We need the plate that ties one robot arm's base to a worktop. Take the arm's vertical axis at table level as datum, with x along the table's rear edge.

The base is a flat-bottomed drum, 118 mm in diameter. It has four M5 threads, 14 mm deep, on a 105 mm circle at -30, 60, 150 and 240 degrees from x. A spacing rail, 60 mm wide and 6 mm thick, butts against the plate 90 mm from the axis. It comes from +x on the left arm and from -x on the right, and one part must serve both. The table may be drilled for M6 wherever you like, within a strip 150 mm deep.

The stretched arm tilts the base with 28.7 N m, or 72 N m at peak, in any direction. Use is indoors and dry. We build 100 a year.

The plate must lie flat on the table, so the M5 screws enter from below in countersinks. Their heads take 2.85 mm of depth, and 6 mm plate leaves 3.15 mm of straight hole above them. It also matches the rail's thickness.

The outline is a 180 x 60 mm bar with a 126 mm disc in its middle. Both ends are 90 mm from the axis, so the same plate meets the rail from either side. The disc supports the whole drum with 4 mm to spare.

The M6 holes are at x = ±75 and y = ±18 mm. That puts them 18 mm outside the drum, where a key can reach. If a 72 N m tilt pivots on the disc's front edge and only the rear pair holds, each bolt pulls 72,000 / (2 x 81) = 444 N, which is light for M6.

It is a flat profile with round holes, so 6061-T6 is laser cut, countersunk and anodised.

CAD program (build123d, mm):

```python
"""Base plate."""

import math
from build123d import *

BASE_SPACING, BASE_HEADING = 600, -75
CLEARANCE = {2: 2.4, 2.5: 2.9, 3: 3.4, 4: 4.5, 5: 5.5, 6: 6.6}
SUNK_HEAD = 11.2  # ISO 10642 M5


def polar(r, angle):
    return r * math.cos(math.radians(angle)), r * math.sin(math.radians(angle))


def bolt_circle(d, count, start=0):
    return [polar(d / 2, start + 360 * k / count) for k in range(count)]


PLATE_L, RAIL_W, RAIL_T = 180, 60, 6
PLATE_BOLTS, RAIL_BOLTS = ([(s * x, y) for s in (-1, 1) for y in (-18, 18)] for x in (75, 42))  # M6, into the table
BASE_D = 118
BASE_HOLES = bolt_circle(105, 4, 45)


def boss(d, z0, z1, at=((0, 0),), on=Plane.XY, mode=Mode.ADD):
    with Locations(*[on.location * Pos(x, y, (z0 + z1) / 2) for x, y in at]):
        Cylinder(d / 2, abs(z1 - z0), mode=mode)


def bore(d, z0, z1, at=((0, 0),), on=Plane.XY):
    boss(d, z0, z1, at, on, Mode.SUBTRACT)


def taper(d0, z0, d1, z1, at=((0, 0),), mode=Mode.ADD):
    with Locations(*[(x, y, (z0 + z1) / 2) for x, y in at]):
        Cone(*((d0 / 2, d1 / 2) if z0 < z1 else (d1 / 2, d0 / 2)), abs(z1 - z0), mode=mode)


def corners(sketch, test):
    return sketch.vertices().filter_by(lambda v: test(v.X, v.Y))


def base_frame(side):
    return Pos(side * BASE_SPACING / 2, 0, 0) * Rot(0, 0, BASE_HEADING)


PLATE_HOLES = [tuple((base_frame(0) * Pos(*hole)).position)[:2] for hole in BASE_HOLES]


def table_plate(sketch, bolts, sunk):
    extrude(sketch, RAIL_T)
    bore(CLEARANCE[6], 0, RAIL_T, bolts)
    bore(CLEARANCE[5], 0, RAIL_T, sunk)
    taper(SUNK_HEAD, 0, CLEARANCE[5], (SUNK_HEAD - CLEARANCE[5]) / 2, sunk, Mode.SUBTRACT)


with BuildSketch() as s:
    RectangleRounded(PLATE_L, RAIL_W, 2)
    Circle(BASE_D / 2 + 4)
    fillet(corners(s, lambda x, y: abs(abs(y) - RAIL_W / 2) < 0.01 and abs(x) < PLATE_L / 2 - 10), 4)
with BuildPart() as p:
    table_plate(s.sketch, PLATE_BOLTS, PLATE_HOLES)

result = p.part
```
